This is a rear leg of a folding table, 40,000 a year. Measure along its axis from where that meets the floor; it leans 25° from vertical.

- **Hinge at 572 mm:** an M8 shank across the leg. A 12 mm bush enters through the right side, as seen facing the leg's outer face, and bears on the inside of the left. An upright face lies 18 mm from the hinge axis on the inner side, and the leg's end must swing past it.
- **Stop:** the outer face rests on a plate that ends 43 mm below the hinge.
- **Foot:** its socket takes a 30 x 25 mm section with the 30 mm side across the table, seats its end 3.5 mm up the axis and parallel to the floor, and has a catch on each side at 24 mm that needs an 8.4 mm round hole.
- **Outer face:** M5 screws at 65, 100, 136 and 206 mm, each in an 8 mm spacer tube entered from outside.

Design for a floor load of 709 N, vertical. Damp workshop.

A rectangular tube gives the section that the foot needs, so the leg only has to be sawn and drilled in a jig. It is S235, 30 x 25 x 1.5 mm, powder coated.

Bending is greatest at the stop's lower edge: 709 × 529 × sin 25° = 159 N·m, and 159,000/1,155 = 138 MPa. A 1 mm wall would see about 195 MPa, too close to yield at 235.

The tube ends 11 mm past the hinge, which puts its corner 16.7 mm from the axis and clear of the face at 18 mm. The bottom is cut at 25° to sit flat in the foot.

The hinge has 8.4 mm holes through both sides, and one is opened to 12.5 mm for the bush. Each M5 position has an 8.2 mm hole outside and 5.5 mm inside, so the spacer tube drops in and stops on the inner wall. The screws then clamp steel and cannot crush the leg.

The model, in CadQuery:

```python
"""Rear leg."""

import cadquery as cq

TUBE_W, TUBE_D, TUBE_R = 30, 25, 2.5
TUBE_WALL = 1.5
M5_HOLE = 5.5
PIVOT_HOLE = 8.4
CRUSH_HOLE = 8.2
LEAN = 25
HINGE_S = 572
LEG_START = 3.5
LEG_TAIL = 11
PIVOT_D = 12
PIVOT_PLAY = 0.5
PANEL_S = 171
PANEL_BOLTS = 70
FORK_S = 82.5
FORK_BOLTS = 35
CATCH_S = 24
CATCH_HOLE = 8.4
SIDES = (-1, 1)


def tube(length, holes, below=0, w=TUBE_W, d=TUBE_D, wall=TUBE_WALL, r=TUBE_R):
    """Stands on z = 0, or reaches below it; holes are (height, diameter, plane, walls): one wall is the one that the plane faces."""
    base = cq.Workplane("XY", origin=(0, 0, -below))
    centered = (True, True, False)
    bore = base.box(w - 2 * wall, d - 2 * wall, length + below, centered=centered).edges("|Z").fillet(r - wall)
    part = base.box(w, d, length + below, centered=centered).edges("|Z").fillet(r).cut(bore)
    for z, size, plane, walls in holes:
        drill = cq.Workplane(plane, origin=(0, 0, z)).workplane(offset=w).circle(size / 2).extrude(-walls * w)
        part = part.cut(drill)
    return part


def screw_holes(middle, span):
    """For two M5 screws through a leg, each in a crush sleeve."""
    return [(middle + s * span / 2, size, "XZ", walls) for s in SIDES for size, walls in ((M5_HOLE, 2), (CRUSH_HOLE, 1))]


LEG_HOLES = [(CATCH_S, CATCH_HOLE, "YZ", 2), (HINGE_S, PIVOT_HOLE, "YZ", 2), (HINGE_S, PIVOT_D + PIVOT_PLAY, "YZ", 1), *screw_holes(PANEL_S, PANEL_BOLTS)]
REAR_HOLES = LEG_HOLES + screw_holes(FORK_S, FORK_BOLTS)

# everything under the leaning end plane
leg_end = (
    cq.Workplane("XY", origin=(0, 0, LEG_START))
    .transformed(rotate=(LEAN, 0, 0))
    .rect(4 * TUBE_W, 4 * TUBE_D)
    .extrude(-2 * TUBE_D)
)

result = tube(HINGE_S + LEG_TAIL, REAR_HOLES, below=TUBE_D).cut(leg_end)
```
